Datum: the middle of the lid, seen from the front, with y up.

- Closes the case of a wind turbine's charge controller on an outdoor wall, and carries its stop switch.
- The case's rim is 140 by 185 mm with 7 mm corners. Foam lies on it, and M4 screws stand at x = ±63, y = ±85.5 mm.
- The switch sits at x = 50, y = -56 mm. Its M12 bush has a flat 5 mm from its centre, toward +x, and must not turn when the lever is thrown. The bush clamps up to 8 mm, with a 17 mm sealing ring behind the panel.
- Two lamps are seen through press-in light pipes, 3 mm across, at x = -56, y = 38 and 50 mm.
- Rain and sun; 4,000 a year.

A flat plate is all that the rim and the switch ask for. It is laser cut from 5052 aluminium, which stands weather well, and then powder coated. The thickness of 3 mm keeps the long edges down on the foam between screws 171 mm apart, and gives the light pipes a grip.

The switch's hole is 12.5 mm wide with a flat 5.25 mm from its centre. The bush has 0.25 mm of play, and the flat stops it from turning, so the switch needs no second fixing. The sealing ring covers the hole with over 2 mm to spare all round.

The light pipes' two holes are drilled and reamed to 3 mm after cutting, because a press fit needs a truer bore than the laser leaves. They are plugged while the lid is coated, as some 0.08 mm of powder on their walls would narrow them by 0.16 mm. Four 4.5 mm holes take the screws.

CAD program (build123d, mm):

```python
"""Controller lid."""

from build123d import *

BOX_W = 140
BOX_L = 185
BOX_CORNER = 7
LID_SCREW_X = BOX_W / 2 - BOX_CORNER
LID_SCREW_Y = BOX_L / 2 - BOX_CORNER
LID_T = 3
BOARD_Y = 27
LAMP_X = -56
LAMP_Y = (11, 23)
SWITCH_X = 50
SWITCH_Y = -56
SWITCH_THREAD = 12
SWITCH_FLAT = 5
SWITCH_PLAY = 0.25
LIGHT_PIPE_D = 3
LID_THREAD = 4
CLEAR = {3: 3.2, 4: 4.5, 5: 5.5, 6: 6.6}  # clearance holes, ISO 273


def switch_bush(play=0):
    with BuildSketch() as bush:
        Circle(SWITCH_THREAD / 2 + play)
        with Locations((SWITCH_FLAT + play, 0)):
            Rectangle(SWITCH_THREAD, SWITCH_THREAD, align=(Align.MIN, Align.CENTER), mode=Mode.SUBTRACT)
    return bush.sketch


def lid_outline(hole=CLEAR[LID_THREAD]):
    keyed = switch_bush(SWITCH_PLAY)
    with BuildSketch() as outline:
        RectangleRounded(BOX_W, BOX_L, BOX_CORNER)
        with GridLocations(2 * LID_SCREW_X, 2 * LID_SCREW_Y, 2, 2):
            Circle(hole / 2, mode=Mode.SUBTRACT)
        with Locations((SWITCH_X, SWITCH_Y)):
            add(keyed, mode=Mode.SUBTRACT)
    return outline.sketch


with BuildPart() as lid:
    extrude(lid_outline(), LID_T)
    with Locations(*[(LAMP_X, BOARD_Y + y) for y in LAMP_Y]):
        Hole(LIGHT_PIPE_D / 2)

result = lid.part
```
